- Closes the antenna housing of a road radar cart and carries the cable mast, by which the operator lifts the whole antenna with up to 100 N. The mast also gets knocked sideways.
- Datum: centre of the lid's lower edge, z up.
- Housing below: 186 x 280, corners R8. Its sealing rim is 4 wide, 1.7 inside that outline, top at z 4. A 3 mm foam gasket on it must be squeezed to 2.
- M4 threads in the housing at (±83, ±130), tops at z 4; over the 308 diagonal they may be 0.9 out. They stand in 16 mm pillars, whose tops the gasket covers too, with an eye round each screw for a stop.
- Mast: 18 mm neck through the centre; flange 60 x 5 underneath, top face at z 25, with four M3 threads on a 48 circle, whose screws have nylon sealing washers under their heads, and a 22 x 2 O-ring.
- A circuit board lies below, top at z 18.8, from y −120 to −48. Its 8 mm screw heads reach z 21.9 at x ±76, y −113 and −55.
- Two trimmers at (0, 107) and (9, 107) are set with the lid on; a bought plug fits a 16 hole.
- Rain, outdoors; radio waves must pass. 5 a year.

Five a year and a ribbed, stepped inside point to sintered PA12, printed top face down and painted white to close its pores.

The general wall is 3 mm. Round the rim it thins to a 1.2 mm skirt that hangs outside the gasket with 0.5 mm of play and sheds rain. An 8 mm stop on each corner pillar reaches down to z 4, so the screws cannot squeeze the foam beyond 2 mm.

The M4 holes are 5 mm, in 9 mm counterbores, which absorbs the 0.9 mm error. Each screw carries 25 N of the lift.

A knock on the mast bends the lid at the flange. Crossed ribs, 12 wide and 6 deep, carry it out to the walls. They end at z 21, 2.2 mm above the circuit board, and pass 1 mm beside its screw heads. Between them a 61 mm recess seats the flange, with a 1.5 mm groove for the O-ring.

One 16 mm hole at (4.5, 107) serves both trimmers.

CAD program (CadQuery, mm):

```python
"""Box lid. Its skirt covers the gasket, and a stop on each pillar sets the squeeze."""

import cadquery as cq

BOX_L = 186
BOX_W = 280
LID_H = 30
BOX_R = 8
BOX_WALL, TONGUE_IN, TONGUE_W, TONGUE_H, TONGUE_PLAY = 3, 1.7, 4, 4, 0.5
GASKET_GAP = 2
PILLAR_D, PILLAR_IN, PILLAR_STOP_D = 16, 10, 8
LID_HOLE, LID_SINK_D, LID_SINK = 5, 9, 3.2  # 1 wider than the M4 screw and its head, for the uneven shrinkage of two sintered pieces
RIB_T, RIB_H, RIB_X, RIB_Y, SEAT_T, DISC_PLAY = 12, 6, 36, 44, 2, 1
TRIM_HOLE = 16
STEM_NECK_D = 18
STEM_FLANGE_D = 60
STEM_PCD = 48
STEM_RING_D = 22
GROOVE_W = 2.7
GROOVE_DEEP = 1.5
HEADS = {"Pulser board": (0, 44), "Combiner board": (0, 104)}
CANS = {"Receiver board": (-3, 0), "Pulser board": (0, 0), "Combiner board": (0, 3)}
TRIMMER_PITCH = 9
CLEAR = {3: 3.4, 4: 4.5, 5: 5.5}
ON = (True, True, False)
SIDES = (-1, 1)


def corners(x, y):
    return [(a * x, b * y) for a in SIDES for b in SIDES]


PILLARS = corners(BOX_L / 2 - PILLAR_IN, BOX_W / 2 - PILLAR_IN)
TRIM_AT = tuple(h + c + t for h, c, t in zip(HEADS["Combiner board"], CANS["Combiner board"], (TRIMMER_PITCH / 2, 0)))


def box_block(high, inward=0, z=0):
    return (
        cq.Workplane("XY", origin=(0, 0, z))
        .rect(BOX_L - 2 * inward, BOX_W - 2 * inward)
        .extrude(high)
        .edges("|Z")
        .fillet(BOX_R - inward)
    )


def ribs(seat):
    """They stand on z = 0. In the lid they take a knock on the mast from the pad round the stem's flange; the housing's floor has the same ribs, so that the upper and the lower receiving antenna in it see the same plastic"""
    along = cq.Workplane("XY").pushPoints([(side * RIB_X, 0) for side in SIDES]).box(RIB_T, BOX_W - BOX_WALL, RIB_H, centered=ON)
    across = cq.Workplane("XY").pushPoints([(0, side * RIB_Y) for side in SIDES]).box(BOX_L - BOX_WALL, RIB_T, RIB_H, centered=ON)
    pad = cq.Workplane("XY").box(2 * RIB_X, 2 * RIB_Y, RIB_H, centered=ON)
    disc = cq.Workplane("XY", origin=(0, 0, seat)).circle((STEM_FLANGE_D + DISC_PLAY) / 2).extrude(RIB_H)
    return along.union(across).union(pad).cut(disc)


inside, seal = LID_H - BOX_WALL, TONGUE_H + GASKET_GAP

# The gasket lies on the tongue all round the box, and on the four pillars.
tongue = box_block(TONGUE_H, TONGUE_IN, seal).cut(box_block(TONGUE_H, TONGUE_IN + TONGUE_W, seal))
pillars = cq.Workplane("XY", origin=(0, 0, seal)).pushPoints(PILLARS).circle(PILLAR_D / 2).extrude(inside - seal)
stops = cq.Workplane("XY", origin=(0, 0, seal)).pushPoints(PILLARS).circle(PILLAR_STOP_D / 2).extrude(-GASKET_GAP)
groove = (
    cq.Workplane("XY", origin=(0, 0, inside - SEAT_T))
    .circle(STEM_RING_D / 2 + GROOVE_W)
    .circle(STEM_RING_D / 2)
    .extrude(GROOVE_DEEP)
)

lid = (
    box_block(LID_H)
    .faces(">Z")
    .edges()
    .fillet(BOX_WALL)
    .cut(box_block(inside, BOX_WALL))
    .cut(box_block(seal, TONGUE_IN - TONGUE_PLAY))
    .union(tongue)
    .union(pillars)
    .union(stops)
    .union(ribs(SEAT_T).rotate((0, 0, 0), (1, 0, 0), 180).translate((0, 0, inside)))
    .cut(groove)
)

lid = (
    lid.faces(">Z")
    .workplane(origin=(0, 0, LID_H))
    .tag("top")
    .hole(STEM_NECK_D + TONGUE_PLAY)
    .workplaneFromTagged("top")
    .polarArray(STEM_PCD / 2, 45, 360, 4)
    .hole(CLEAR[3])
    .workplaneFromTagged("top")
    .pushPoints(PILLARS)
    .cboreHole(LID_HOLE, LID_SINK_D, LID_SINK)
    .workplaneFromTagged("top")
    .pushPoints([TRIM_AT])
    .hole(TRIM_HOLE)  # the combiner's two trimmers are set through it, with lid and mast in place
)

result = lid
```
